Liquid spilled on a heated sample block must not run between its metal core and its plastic top. We need a seal round each of the 24 wells.

The wells are in six columns and four rows at 18 mm pitch, centred on a flat core top of 105 x 69 mm. Their mouths are 12.2 mm across at the chamfer. Above each, the plastic top presses down with a ring, 11.4 mm inside and 15 mm outside, that stops 0.7 mm from the core. Tubes of 10.8 mm pass through and must not rub. The window round the seal is 113 x 77 mm.

The core reaches 105 °C, and spills are water, mild soap or 70% ethanol. The block is assembled by hand, 2,000 a year.

Twenty-four separate rings would be slow to place, so one sheet seals all the wells. Closed-cell silicone foam stands the heat and doesn't soak up liquid.

The gap is 0.7 mm, so a 1 mm sheet is squeezed by 30%. That takes up small errors of height without much force on the plastic top. Adhesive on both faces keeps the sheet in place during assembly.

The holes are 11.6 mm: 0.4 mm clear of a tube all round, yet small enough to leave a 1.4 mm band gripped between the core and each pressing ring. Between holes 6.4 mm of foam remains, and 5.2 mm at the edges, wide enough to cut cleanly and handle without tearing. The outline is 112 x 76 mm with 7 mm corners, 0.5 mm inside its window. A steel-rule die cuts outline and holes in one stroke.

The model, in build123d:

```python
"""Well gasket."""

from build123d import *

PITCH, WELL_COLUMNS, WELL_ROWS = 18, 6, 4
WELLS = [((i - (WELL_COLUMNS - 1) / 2) * PITCH, (j - (WELL_ROWS - 1) / 2) * PITCH) for j in range(WELL_ROWS) for i in range(WELL_COLUMNS)]
CORE_R = 4
GASKET = (112, 76, 1)
WELL_MOUTH = 11.4


def rounded(size, r, at):
    with BuildSketch() as plan:
        RectangleRounded(*size, r)
    return Pos(at) * plan.face()


with BuildPart() as gasket:
    extrude(rounded(GASKET[:2], CORE_R + 3, (0, 0, 0)), GASKET[2], dir=(0, 0, 1))
    with Locations(*WELLS):
        Hole(WELL_MOUTH / 2 + 0.1)

result = gasket.part
```
